This housing holds a 64 mm ball that joins a middle vacuum port to either of two opposite end ports, for air and nitrogen from 1e-5 mbar to 1 bar at -20 to 80 °C, with outside leakage below 1e-7 mbar·l/s and no trapped gas. From the ball's centre, three port caps with M68 x 1.5 threads and 68 x 2 mm O-rings stop on faces at 46 mm, and the blind fourth side backs a floating 47.6 mm seat and its O-ring at 32.5 mm. A 20 mm stem, with a 17 x 2 mm O-ring in its groove at 41 mm that seals against the body's bore, rises through a 27.6 mm thrust washer below 36.5 mm, 25 mm packing from 45 mm and 40 mm disc springs from 62 mm to an air drive at 72 mm, which has a 55 mm centring recess and four M8 threads on 70 mm, applies up to 113 N·m and must come off under vacuum; 3,000 a year.

Three ports, a neck and a mounting pad meet in one leak-tight wall, so the body is investment cast in 304, which does not rust in the gas space. Threads, bores and sealing faces are then machined.

The caps stop metal to metal, so the faces at 46 mm and the blind pocket's floor at 32.5 mm set the seats' preload. Each mouth has a 1.5 mm deep recess, which squeezes the 2 mm cord by 25%. A 4 mm notch joins the space behind the blind seat to the ball's room; without it, gas would stay trapped there.

The neck narrows to 31 mm round the 25 mm packing bore. At 113 N·m this 3 mm wall sees 113,000 x 15.5 / 52,300 = 33 MPa in shear, and 304 yields at about 120. Above it, a cup holds the disc springs. The drive's bolts pass through a 7 mm pad outside this cup, so removing them leaves the stem seals alone.

The part in FreeCAD (millimetres):

```python
"""Valve body."""

import FreeCAD as App
import Part
from FreeCAD import Vector
import math

CLEAR = {3: 3.6, 5: 5.5, 6: 6.6, 8: 9}
PLAY = 0.1
LEAD_IN = 0.5
BODY_R, BODY_END, BRANCH_R, NECK_R, CUP_R = 41, 46, 40.5, 15.5, 24
PAD_TOP, PAD_T, PAD_W, PAD_NOTCH = 72, 7, 67, 18
F07 = 70
SPIGOT_D = 55
SPIGOT_PLAY = 0.1
SPIGOT_H = 1.5
VENT_D = 4
ROOM_R = 32.7
SEAT_BORE = 36
SEAT_D = 48
SEAT_BACK = 32.5
NOSE = 26.5
CAP_THREAD, CAP_CORE, THREAD_END, CORE_END, SEAL_D, SEAL_T = 68, 66.4, 34.5, 31, 74, 1.5  # M68 x 1.5
STEM_D = 20
THRUST_D = 28
THRUST_Z = 35
THRUST_T = 1.5
PACK_D = 25
PACK_Z = 45
WELL_D = 41.5
WELL_Z = 57.5
X, Y, Z = Vector(1, 0, 0), Vector(0, 1, 0), Vector(0, 0, 1)
BLIND = Vector(-1, 0, 0)


def polar(r, angle):
    return r * math.cos(math.radians(angle)), r * math.sin(math.radians(angle))


def bolt_circle(d):
    return [polar(d / 2, 45 + 90 * k) for k in range(4)]


def contour(points, axis, out):
    """A face through points; a third number is the radius of the arc that ends there, clockwise if positive."""
    edges = []
    for a, b in zip(points, points[1:] + points[:1]):
        start = out * a[0] + axis * a[1]
        end = out * b[0] + axis * b[1]
        if len(b) > 2:
            dr, dh = b[0] - a[0], b[1] - a[1]
            chord = math.hypot(dr, dh)
            rise = abs(b[2]) - math.sqrt(b[2] ** 2 - chord ** 2 / 4)
            k = math.copysign(rise, b[2]) / chord
            middle = out * ((a[0] + b[0]) / 2 - k * dh) + axis * ((a[1] + b[1]) / 2 + k * dr)
            edges.append(Part.Arc(start, middle, end).toShape())
        else:
            edges.append(Part.LineSegment(start, end).toShape())
    return Part.Face(Part.Wire(edges))


def spun(profile, axis=Z, out=X):
    """Revolves a contour of (radius, height) points."""
    return Part.makeSolid(contour(profile, axis, out).revolve(Vector(0, 0, 0), axis, 360))


def band(bore, d, z, h):
    return [(bore / 2, z), (d / 2, z), (d / 2, z + h), (bore / 2, z + h)]


def rounded_block(w, r, h, x, y, z):
    """A square block with rounded upright edges, centred on x, y and standing on z."""
    block = Part.makeBox(w, w, h, Vector(x - w / 2, y - w / 2, z))
    return block.makeFillet(r, [e for e in block.Edges if e.BoundBox.ZLength > h / 2])


def lead_in(z, d, inward):
    """Chamfers the mouth of a bore that seals pass."""
    return Part.makeCone(d / 2 + LEAD_IN, d / 2 - LEAD_IN, 2 * LEAD_IN, Vector(0, 0, z), inward)


PORTS = [Vector(0, -1, 0), X, Y]
BODY_MOUTH = [(SEAL_D / 2, BODY_END), (SEAL_D / 2, BODY_END - SEAL_T), (CAP_THREAD / 2, BODY_END - SEAL_T)]
POCKET = [(SEAT_D / 2 + 0.4, NOSE), (SEAT_D / 2, NOSE + 0.4), (SEAT_D / 2, SEAT_BACK)]


def body_casting(stock=0.0):
    body = Part.makeCylinder(BODY_R, 2 * BODY_END + 20, Vector(0, BODY_END + 10, 0), Vector(0, -1, 0))
    branch = Part.makeCylinder(BRANCH_R, BODY_END + 10).rotated(Vector(0, 0, 0), Y, 90)
    body = body.fuse(branch)
    body = body.makeFillet(4, [e for e in body.Edges if not isinstance(e.Curve, (Part.Line, Part.Circle))])

    neck = spun([(0, 34), (NECK_R + 4, 34), (NECK_R, 45, 17), (NECK_R, 49), (CUP_R, 55), (CUP_R, PAD_TOP), (0, PAD_TOP)])
    body = body.fuse(neck)
    # the seam between neck and body lies within the height of the neck's flare
    body = body.makeFillet(3, [e for e in body.Edges if e.BoundBox.ZMin > 34.5 and e.BoundBox.ZMax < 44])

    end = BODY_END + stock
    body = body.common(Part.makeBox(2 * end, 2 * end, 4 * BODY_R, Vector(-end, -end, -2 * BODY_R)))
    body = body.fuse(spun([(0, 20), (28, 20), (28, BODY_R - 4), (23, BODY_R + 1, -5), (0, BODY_R + 1)], BLIND, Y))  # blind side

    marking_pad = Part.makeBox(20, 34, 7.5, Vector(-10, 9, BODY_R - 6))
    body = body.fuse(marking_pad.makeFillet(1.2, marking_pad.Edges))
    body = body.fuse(rounded_block(9, 2, 21, 0, -NECK_R, BODY_R - 6))  # neck rib

    pad_h = PAD_T + SPIGOT_H + stock
    pad = rounded_block(PAD_W, 5, pad_h, 0, 0, PAD_TOP - PAD_T)
    for k in range(4):
        x, y = polar(PAD_W / 2, 90 * k)
        pad = pad.cut(rounded_block(PAD_NOTCH, 5, pad_h, x, y, PAD_TOP - PAD_T))
    body = body.fuse(pad)
    body = body.cut(spun(band(SPIGOT_D - SPIGOT_PLAY + 2 * stock, 2 * PAD_W, PAD_TOP + stock, PAD_T)))

    body = body.cut(Part.makeCylinder(ROOM_R, 3 * BODY_END, Vector(0, -1.5 * BODY_END, 0), Y))
    body = body.cut(Part.makeCylinder(ROOM_R - 0.2, 2 * BODY_END, Vector(0, 0, 0), X))
    body = body.fuse(spun([(0, NOSE), (NOSE - 0.7, NOSE), (NOSE + 2, 36), (0, 36)], BLIND, Y))
    body = body.cut(Part.makeCylinder(SEAT_BORE / 2, SEAT_BACK + 2, Vector(0, 0, 0), BLIND))
    vent = Part.makeBox(SEAT_BACK + 2, NOSE + 3, VENT_D, Vector(-SEAT_BACK - 2, 0, -VENT_D / 2))
    body = body.cut(vent)  # vents the room behind the blind seat
    return body.cut(spun([
        (0, 0), (STEM_D / 2 - 1, 0), (STEM_D / 2 - 1, PACK_Z + 1), (PACK_D / 2 - 1, PACK_Z + 1), (PACK_D / 2 - 1, WELL_Z), (WELL_D / 2 - 2, WELL_Z),
        (WELL_D / 2, WELL_Z + 2, -2), (WELL_D / 2, PAD_TOP + PAD_T), (0, PAD_TOP + PAD_T)]))


body = body_casting()
for port in PORTS:
    body = body.cut(spun([(0, BODY_END), *BODY_MOUTH, (CAP_THREAD / 2, THREAD_END), (CAP_CORE / 2, THREAD_END),
                          (CAP_CORE / 2, CORE_END), (0, CORE_END)], port, Z))
body = body.cut(spun([(0, 0), (POCKET[0][0], 0), *POCKET, (0, SEAT_BACK)], BLIND, Y))
body = body.cut(Part.makeCylinder(THRUST_D / 2, THRUST_Z + THRUST_T))
body = body.cut(Part.makeCylinder((STEM_D + PLAY) / 2, PAD_TOP))
body = body.cut(Part.makeCylinder(PACK_D / 2, PAD_TOP - PACK_Z, Vector(0, 0, PACK_Z)))
for x, y in bolt_circle(F07):
    body = body.cut(Part.makeCylinder(CLEAR[8] / 2, PAD_T, Vector(x, y, PAD_TOP - PAD_T)))
body = body.cut(lead_in(WELL_Z, PACK_D, Vector(0, 0, -1)))
body = body.cut(lead_in(THRUST_Z + THRUST_T, STEM_D + PLAY, Z))

result = body
Part.show(result)
```
